This piston sits on a gas spring's rod in a 25 mm bore, with oil on both sides, and houses the locking valve.

Datum: the rod's end face, measured toward the tube's closed end.
- Rod: M10x1, threaded for 14.5 mm.
- Valve bush, 8.9 mm across: 0 to 8 mm. Oil passes through its outer groove, 1.5 to 6.5 mm, to and from the rod side.
- O-ring 5 x 1.5: 8 to 10 mm, round the valve pin's 5 mm land.
- The pin's 8 mm disc, 1.5 mm thick, seats at 11.2 mm and lifts 2.8 mm away. Another piston comes close, so shield it.

At full stroke the piston passes a neck 23 mm wide and 5 mm long and stops against a ring with a 12 mm hole.

The rod pulls with up to 4.6 kN; the O-ring holds back 119 bar. Outer seal: O-ring 20 x 2.5. Guide ring: 25 x 21.9 x 4.

Most features are coaxial bores and grooves, so this is a turned part in 6061-T6.

The head is 24.8 mm across and 12 mm long. It carries a 4.1 mm groove for the guide ring and a 3.3 mm groove with a 20.8 mm root, which squeezes the O-ring 16%. A 16 mm collar brings the length to 28.5 mm. It passes the neck, lands on the stop ring and holds the thread. The rod engages 12.8 mm: 4,600 / (π x 10 x 12.8 / 2) = 23 MPa in shear.

A recess 11 mm wide and 4.5 mm deep hides the disc, which needs 1.5 + 2.8 = 4.3 mm. Behind it a lip is reamed to 5.1 mm, only 0.05 mm a side round the land, to keep the small O-ring from being squeezed out. Its gland is 7.5 mm across, for 17% squeeze.

One 2 mm cross hole, just above the head, joins the bush's groove to the rod side.

The part in FreeCAD (millimetres):

```python
"""Piston. Z runs from the head's free face toward the rod, against the brief's way; the rod's end face, the brief's datum, is at z = 15.7."""

import FreeCAD as App
import Part
from FreeCAD import Vector

TUBE_D = 28
RING_ROOT = 20.8
RING_GROOVE = 3.3
EDGE = 0.3
PISTON_D, PISTON_T, PISTON_L, COLLAR_D, PISTON_RING_AT = 24.8, 12, 28.5, 16, 8.5
BAND_ROOT = 21.9
BAND_GROOVE = 4.1
BAND_AT = 3.5
RECESS_D, RECESS_L = 11, 4.5  # shields the open valve's disc from the floating piston
LAND_D = 5
STEM_CORD = 1.5
SEAT_GLAND = 7.5
GLAND_L = 2
GLAND_LEAD = 0.4
LIP_D, LIP_T, LIP_CHAMFER, LIP_EDGE = 5.1, 1.2, 0.8, 0.1  # reamed close round the land: it backs the seat seal at relief
CROSS_D = 2
CROSS_AT = 13.5
LAND_L = LIP_T + GLAND_L  # shut, the land spans the seat seal's gland
THREAD_D, PITCH = 10, 1  # M10 x 1
TAP_DRILL = THREAD_D - PITCH
PISTON_TAP = 16.5


def turned(points):
    """The solid turned from a profile of (radius, height) points."""
    profile = Part.makePolygon([Vector(r, 0, z) for r, z in points + points[:1]])
    return Part.Face(profile).revolve(Vector(0, 0, 0), Vector(0, 0, 1), 360)


def groove(root_d, middle, width):
    base = Vector(0, 0, middle - width / 2)
    outer = Part.makeCylinder(TUBE_D / 2, width, base)
    return outer.cut(Part.makeCylinder(root_d / 2, width, base))


body = turned([
    (0, 0),
    (PISTON_D / 2 - EDGE, 0),
    (PISTON_D / 2, EDGE),
    (PISTON_D / 2, PISTON_T - EDGE),
    (PISTON_D / 2 - EDGE, PISTON_T),
    (COLLAR_D / 2, PISTON_T),
    (COLLAR_D / 2, PISTON_L - EDGE),
    (COLLAR_D / 2 - EDGE, PISTON_L),
    (0, PISTON_L),
])

shoulder = RECESS_L + LAND_L
lip_top = RECESS_L + LIP_T
bore = turned([
    (0, 0),
    (RECESS_D / 2, 0),
    (RECESS_D / 2, RECESS_L),
    (LIP_D / 2 + LIP_CHAMFER, RECESS_L),
    (LIP_D / 2, RECESS_L + LIP_CHAMFER),
    (LIP_D / 2, lip_top - LIP_EDGE),
    (LIP_D / 2 + LIP_EDGE, lip_top),
    (SEAT_GLAND / 2, lip_top),
    (SEAT_GLAND / 2, shoulder - GLAND_LEAD),
    (LAND_D / 2 + STEM_CORD, shoulder),
    (TAP_DRILL / 2, shoulder),
    (TAP_DRILL / 2, PISTON_L - PISTON_TAP),
    (THREAD_D / 2, PISTON_L - PISTON_TAP),
    (THREAD_D / 2, PISTON_L - EDGE),
    (THREAD_D / 2 + EDGE, PISTON_L),
    (0, PISTON_L),
])

# the cross hole goes through the -x wall only
cross = Part.makeCylinder(CROSS_D / 2, COLLAR_D, Vector(0, 0, CROSS_AT), Vector(-1, 0, 0))

result = (
    body
    .cut(groove(BAND_ROOT, BAND_AT, BAND_GROOVE))
    .cut(groove(RING_ROOT, PISTON_RING_AT, RING_GROOVE))
    .cut(bore)
    .cut(cross)
)
Part.show(result)
```
